- Turns with a robot's turret and meets a fixed block at each end of its travel.
- Datum: centre of an upright seat facing outward, 140 mm from the turning axis; x sideways, y up.
- Seat: x ±34, y −17 to 18; M10 thread at the centre; two Ø12 hardened dowels at x ±20, standing out 20 mm.
- Block: y −40 down to −66, where its wider foot begins. Its rubber-faced flanks lie 12 mm either side of its middle.
- Two screw heads on the block leave a 26 mm gap, 137 to 163 mm from the turning axis; a dog that bends must pass through it.
- ±170° must stay free.
- The drive's peak, 1,030 N m, must leave it straight. A runaway of 380 J may bend it, but not break it or harm the seat; it is then replaced.
- 400 a year.

This piece is meant to bend, so it is soft, ductile S355, milled from 20 mm flat bar. That thickness passes the screw heads with 3 mm on each side.

It is a T: a head 66 × 26 mm on the seat and a finger 16 mm wide reaching down to y −62, 4 mm above the block's foot. At ±170° the middles are 140 × sin 10° = 24 mm apart; finger and block need 8 + 12 = 20.

The drive's peak gives 1,030 / 0.15 = 6.9 kN. Bearing at mid-height, 31 mm below the 7 mm root fillets, it causes 6,900 × 31 / 853 = 250 MPa, below yield. A runaway should bend the finger by about 18 mm at up to 25 kN, still to be tested.

The dowels take that blow, in 12.1 mm holes placed within Ø0.05 so that both share it. One sunk M10 holds the dog on.

The part in CadQuery (millimetres):

```python
"""Stop dog."""

import cadquery as cq

PIN_PLAY = 0.1  # a dowel's play in a widened hole, as in this dog
CLEARANCE = 11  # M10
HEAD = 16  # ISO 4762: head
DOG_THICK, DOG_LUG_Y = 20, 34
DOG_GRIP = 10
DOG_PIN_D, DOG_PIN_X = 12, 20
DOG_FINGER, DOG_REACH, DOG_HEAD = 16, 62, (DOG_LUG_Y - 1, 13)
DOG_SIDE = [
    (DOG_FINGER / 2, -DOG_REACH),
    (DOG_FINGER / 2, -DOG_HEAD[1]),
    (DOG_HEAD[0], -DOG_HEAD[1]),
    DOG_HEAD,
]
DOG_OUTLINE = DOG_SIDE + [(-x, y) for x, y in DOG_SIDE[::-1]]

# the corners between finger and head
inner_corners = cq.selectors.BoxSelector(
    (-DOG_FINGER / 2 - 1, -DOG_HEAD[1] - 1, 0),
    (DOG_FINGER / 2 + 1, -DOG_HEAD[1] + 1, DOG_THICK),
)

dog = (
    cq.Workplane("XY")
    .polyline(DOG_OUTLINE)
    .close()
    .extrude(DOG_THICK)
    .edges(inner_corners)
    .fillet(7)
    .edges("|Z and (<X or >X)")
    .fillet(3)
    .edges("|Z and <Y")
    .fillet(2)
)

# dog screw and dowels
dog = (
    dog.faces(">Z")
    .workplane(origin=(0, 0, DOG_THICK))
    .cboreHole(CLEARANCE, HEAD + 1, DOG_THICK - DOG_GRIP)
    .pushPoints([(-DOG_PIN_X, 0), (DOG_PIN_X, 0)])
    .hole(DOG_PIN_D + PIN_PLAY)
)

result = dog
```
